Design the spring that makes a folding drone's arm click into place, open and folded. Datum: the upright hinge axis.

The arm's round eye has a rim radius of about 6.1 mm and two V-notches with 45° flanks. A nose of 1.25 mm radius seats in them with its centre 6.8 mm from the axis. Beside the eye, the body offers two pockets whose back faces lie 7.4 mm from the axis; they support the spring from 7.5 to 8.75 mm on either side of the middle and are 1.1 mm wide. From the pockets' floor to the pins that keep the spring down there is 6.1 mm.

The arm should let go at about 0.09 N m, in spite of 0.2 mm of play in the hinge. It may stay in one position for months. The spring is pushed in from above, along the axis, with the arm already there. Four go into each drone: 400,000 a year.

A plastic spring would relax over months under load, so this is a leaf of spring-temper 301 stainless strip, 0.3 mm thick and 6 mm high. It is blanked and bent at one thickness, which suits a multi-slide press at 400,000 a year.

The leaf is 17.4 mm long and bears on its two ends, with a V in the middle as its nose. A flat leaf on a 15 mm span would have 48EI/L³ = 37 N/mm; the V's extra length, and the 1.2 mm of height that the lead-in takes from the nose, bring that to about 28.

The free nose stands 0.45 mm too far in. This preload outlasts the 0.2 mm of play. Between the notches the rim lifts it 0.55 mm more, to about 28 N. At the nose 4.8 mm of height is left, so the stress is then 28 x 15 / 4 / 0.072 = 1,460 MPa, or 0.76% strain. Full-hard 301 may yield from about 965 MPa, so the strip must be of spring temper, with a tensile strength of at least 1,700 MPa. The leaf is tempered after bending, at about 400 °C, to raise its yield.

The play decides the strip's thickness. With the play taken up, 0.25 mm of preload is left, and the nose climbs 0.1 mm to the notch's edge: 0.35 x 28 = 9.8 N. On a 45° flank, with a friction of 0.1, each newton takes about 9 N mm to turn. That makes 9.8 x 9 = 88 N mm, or about 0.09 N m. Strip of 0.25 mm would have only 16 N/mm, and the arm would let go at 0.05 N m.

The nose's lower edge is cut back at a slant over 1.3 mm, so that it slides down over the rim during assembly.

The part in FreeCAD (millimetres):

```python
"""Detent bow. A greased leaf spring beside the hinge's axis, whose nose presses into the knuckle's notches"""

import math
import FreeCAD as App
import Part
from FreeCAD import Vector

PLAY = 0.1                                              # a side, between mouldings
BOW_L = 17.4
BOW_T = 0.3                                             # spring-temper strip; the leaf is tempered after bending
BOW_H = 6
BOW_BACK = 7.4
BOW_NOSE_R, BOW_SLANT, BOW_RAMP = 1.25, 50, 1.3         # outer radius of its bends, angle of its V, lead-in
NOTCH_AT = 6.8
BOW_PRELOAD = 0.45                                      # play takes 0.2 of it; at 28 N/mm the detent then lets go at about 0.09 N m, and the leaf is strained 0.76% at most
BOW_NOSE_AT = NOTCH_AT - BOW_PRELOAD


def slope(angle):
    return math.tan(math.radians(angle))


def lengthwise(profile, reach=60.0):
    """A side view (x, z) drawn right across in Y."""
    points = [Vector(x, -reach, z) for x, z in profile]
    return Part.Face(Part.makePolygon(points + points[:1])).extrude(Vector(0, 2 * reach, 0))


def bow_vee():
    """The radius of the bow's middle line at its bends, and the height and half width of its V to their corners."""
    r = BOW_NOSE_R - BOW_T / 2
    rise = BOW_BACK - BOW_T / 2 - BOW_NOSE_AT + r / math.cos(math.radians(BOW_SLANT))
    return r, rise, rise / slope(BOW_SLANT)


(r, rise, half), back, tip = bow_vee(), BOW_T / 2 - BOW_BACK, BOW_NOSE_R - BOW_NOSE_AT


def leaf_side(d):
    """The edges of one side of the leaf, at d from its middle line towards the nose, and their two ends."""
    foot = half + r * slope(BOW_SLANT / 2)
    bends = [
        (Vector(back + r, -foot, 0), r - d, 180, 180 - BOW_SLANT),
        (Vector(-BOW_NOSE_AT, 0, 0), r + d, -BOW_SLANT, BOW_SLANT),
        (Vector(back + r, foot, 0), r - d, 180 + BOW_SLANT, 180),
    ]
    start, end = Vector(back + d, -BOW_L / 2, 0), Vector(back + d, BOW_L / 2, 0)
    edges, last = [], start
    for centre, radius, a, b in bends:
        p, q, s = [
            centre + Vector(math.cos(math.radians(t)), math.sin(math.radians(t)), 0) * radius
            for t in (a, (a + b) / 2, b)
        ]
        edges += [Part.makeLine(last, p), Part.Arc(p, q, s).toShape()]
        last = s
    edges.append(Part.makeLine(last, end))
    return edges, start, end


front, front_start, front_end = leaf_side(BOW_T / 2)
rear, rear_start, rear_end = leaf_side(-BOW_T / 2)
outline = Part.Wire(front + [Part.makeLine(front_end, rear_end)] + rear[::-1] + [Part.makeLine(rear_start, front_start)])
bow = Part.Face(outline).extrude(Vector(0, 0, BOW_H))
bow = bow.cut(lengthwise([(tip - BOW_RAMP, 0), (tip + PLAY, 0), (tip + PLAY, BOW_RAMP + PLAY)]))      # leads the nose down over the knuckle's rim

result = bow
Part.show(result)
```
